Through this green window a child sees the glowing eyes of a toy astronaut. It closes an opening in the helmet's front from inside. From the head's centre, the opening reaches 34.4 mm to each side, 11.1 mm up and 36 mm down. The helmet's inner surface there is a spheroid, 44.2 mm in radius and 36.7 mm deep. A face plate behind backs the window around its edge, and the eyes on it stand 2.1 mm behind the helmet's inner surface. When a child forces an arm up, the hand lands on the window, and the toy test presses on it with 110 N. It must not splinter. The volume is 100,000 a year.

Splinters near a child's face rule out brittle clear plastics, so I take polycarbonate, tinted green and injection moulded.

The window is a plain curved shell with no holes, where cracks could start. Its front follows the helmet's inner surface with 0.04 mm of play. The wall is 1.46 mm, which leaves about 0.6 mm to the eyes. Strength under the 110 N press is still to be tested.

It is about 2 mm larger than the opening all round. It therefore can't come out forward, and a push from outside goes into the face plate behind. It is trapped there, so no cement can run onto the clear surface.

The edge is bevelled, narrower toward the back. The shell has an even wall and no undercut, so it leaves a simple two-part mould straight forward.

CAD program (FreeCAD, mm):

```python
"""Visor, drawn where it stands in the robot: the head's centre is at (0, 0, 172.5), and the front faces -y."""

import FreeCAD as App
import Part
from FreeCAD import Vector
from math import hypot, radians, sqrt, tan

DRAFT = 0.6
HEAD_Z = 172.5
HEAD_R = 46
HEAD_DEPTH = 38.5
HEAD_WALL = 1.8
VISOR = [(0, 177.3), (4.8, 178.6), (10, 181.4), (16, 183.6), (22, 183.6), (28, 180.2), (32.5, 173), (34.4, 163.5), (33.2, 154.5), (28.5, 146.5), (21, 141), (12, 137.8), (0, 136.5)]
VISOR_WALL, VISOR_FLANGE, VISOR_EDGE = 1.5, 2, [(0.9, -4), (2.9, -1.2)]


def outline(half, grow, depth):
    """A closed curve as seen from the front, from the (x, z) of its +x half, clockwise from the top; depth(x, z) gives its y."""
    points = [*half, *((-x, z) for x, z in half[-2:0:-1])]
    grown = []
    run = [0.0]
    for a, (x, z), b in zip(points[-1:] + points[:-1], points, points[1:] + points[:1]):
        dx, dz = b[0] - a[0], b[1] - a[1]
        length = hypot(dx, dz)
        grown.append((x - grow * dz / length, z + grow * dx / length))
        run.append(run[-1] + hypot(b[0] - x, b[1] - z))
    curve = Part.BSplineCurve()
    curve.interpolate(Points=[Vector(x, depth(x, z), z) for x, z in grown], PeriodicFlag=True, Parameters=run)
    return Part.Wire([curve.toShape()])


def prism(half, grow, back, front, draft=DRAFT):
    """An outline drawn forward from y = back, where it is grown, to y = front; it narrows by the draft."""
    lean = abs(front - back) * tan(radians(draft))
    return Part.makeLoft([outline(half, grow, lambda x, z: back), outline(half, grow - lean, lambda x, z: front)], True, True)


def helmet(offset):
    """The head's spheroid, offset outward, for use on its front."""
    r, depth = HEAD_R + offset, HEAD_DEPTH + offset
    ball = Part.makeSphere(r)
    # poles on the x axis, seam at the rear
    ball.Placement = App.Placement(Vector(0, 0, 0), App.Rotation(Vector(1, 1, 1), 120))
    return ball.transformGeometry(App.Matrix(1, 0, 0, 0, 0, depth / r, 0, 0, 0, 0, 1, HEAD_Z, 0, 0, 0, 1))


def on_helmet(offset):
    return lambda x, z: -(HEAD_DEPTH + offset) * sqrt(1 - (hypot(x, z - HEAD_Z) / (HEAD_R + offset)) ** 2)


def visor_band(steps, first, last):
    """A body that follows the visor's opening over the helmet, between two flat ends (grow, y)."""
    ends = [outline(VISOR, grow, lambda x, z, y=y: y) for grow, y in (first, last)]
    return Part.makeLoft([ends[0], *(outline(VISOR, grow, on_helmet(up)) for grow, up in steps), ends[1]], True, True)


visor = helmet(-HEAD_WALL - 0.04)
visor = visor.cut(helmet(-HEAD_WALL - VISOR_WALL))
visor = visor.common(prism(VISOR, VISOR_FLANGE + 0.1, -2, -45))
visor = visor.common(visor_band(VISOR_EDGE, (VISOR_EDGE[0][0], -1), (VISOR_EDGE[-1][0], -46)))

result = visor
Part.show(result)
```
